The tank of our spraying drone leaves its mould without a filler neck. We need 2,000 necks a year, fixed so that they never leak.

The tank is rotationally moulded HDPE, 3 mm thick. Its filler boss leans by 35° and ends in a flat face; measure along the boss's axis from there. The face is flat from 86 to 100 mm in diameter, and the 86 mm hole in it is already drilled.

The cap has an M110 × 4 male thread, from 11 to 26.4 mm above the face. Its flange presses a foam ring, 103 mm inside and 120 outside, which should be squeezed to 2.4 mm when the flange is 31.4 mm up. The cap's plug ends 5.2 mm above the face. Under it a strainer hangs by a rim 103.6 mm across and 2 mm thick, with a basket 79 mm across that must pass through.

The cap must be tethered. Pesticide, sun and gloved hands are normal.

A neck of the tank's own material can be welded, and then there is no seal to fail. So it is HDPE, spin-welded all round the boss's flat face. A pilot 3 mm long drops into the 86 mm hole and keeps it centred while it spins.

It is an injection moulding with a plain core. The thread is turned afterwards, because at 2,000 a year I'd rather run a lathe than an unscrewing core.

The heights follow from the cap. The rim is 29 mm above the weld face, so the foam is squeezed to 2.4 mm. The strainer's ledge is at 3 mm: with the 2 mm rim on it, 0.2 mm is left under the plug, and the strainer can't jump out. Below the ledge the bore is 80 mm.

Outside it is 118 mm across, which leaves 4 mm of wall behind the thread. The top 3.5 mm are bored to 110.4 mm as a lead-in for the cap. Two lugs on one side are for the tether. Nothing can be tied to blank lugs, so a 3 mm hole is drilled straight through both, 62 mm from the neck's axis and 5 mm above the weld face. There the drill clears the neck's wall by 1.2 mm.

The part in CadQuery (millimetres):

```python
"""Filler collar."""

import cadquery as cq

NECK_FOOT = 2
NECK_L = 31
NECK_D = 110
NECK_BORE = 80
FILLER_PITCH = 4
NECK_PILOT = 3
COLLAR_D, COLLAR_LEDGE, TETHER_Y = 118, NECK_FOOT + 3, 6
TETHER_HOLE, TETHER_AT = 3, (-62, NECK_FOOT + 5)  # diameter; y and z
SIDES = (1, -1)


def turned(points):
    """A solid of revolution about z, from its (radius, z) section."""
    return cq.Workplane("XZ").polyline(points).close().revolve(360, (0, 0, 0), (0, 1, 0))


def threaded_bore(d, pitch, mouth, run_out, floor):
    """What the lathe takes out of a moulding: the thread, and its core diameter on to the floor."""
    r, core = d / 2, (d - pitch) / 2
    return turned([(0, mouth), (r, mouth), (r, run_out), (core, run_out), (core, floor), (0, floor)])


COLLAR_RUN_OUT = COLLAR_LEDGE + 5
COLLAR_LEAD_IN = (NECK_D + 0.4, 3.5)


def filler_collar_moulding():
    """Along the filler's axis; the weld face is at z = NECK_FOOT, 2 mm above the origin. The strainer hangs on its ledge, and the two lugs are for the cap's tether."""
    r, core, inside, low = COLLAR_D / 2, (NECK_D - FILLER_PITCH) / 2, NECK_BORE / 2, NECK_FOOT - NECK_PILOT
    body = turned([(inside, low), (inside + NECK_PILOT - 0.2, low), (inside + NECK_PILOT - 0.1, NECK_FOOT), (r + 0.3, NECK_FOOT), (r, NECK_L), (core - 0.2, NECK_L),
                   (core - 0.45, COLLAR_LEDGE), (inside + 0.1, COLLAR_LEDGE)])
    for side in SIDES:
        lug = (
            cq.Workplane("YZ", origin=(side * TETHER_Y, 0, 0))
            .polyline([(1 - r, NECK_FOOT), (-r - 6, NECK_FOOT), (-r - 5.6, NECK_FOOT + 8), (1 - r, NECK_FOOT + 14)])
            .close()
            .extrude(1.5, both=True)
        )
        body = body.union(lug)
    return body


lead_in = cq.Workplane("XY", origin=(0, 0, NECK_L)).circle(COLLAR_LEAD_IN[0] / 2).extrude(-COLLAR_LEAD_IN[1])
tether_hole = cq.Workplane("YZ").center(*TETHER_AT).circle(TETHER_HOLE / 2).extrude(TETHER_Y + 3, both=True)

result = (
    filler_collar_moulding()
    .cut(threaded_bore(NECK_D, FILLER_PITCH, NECK_L, COLLAR_RUN_OUT, COLLAR_LEDGE))
    .cut(lead_in)
    .cut(tether_hole)  # drilled through both lugs
)
```
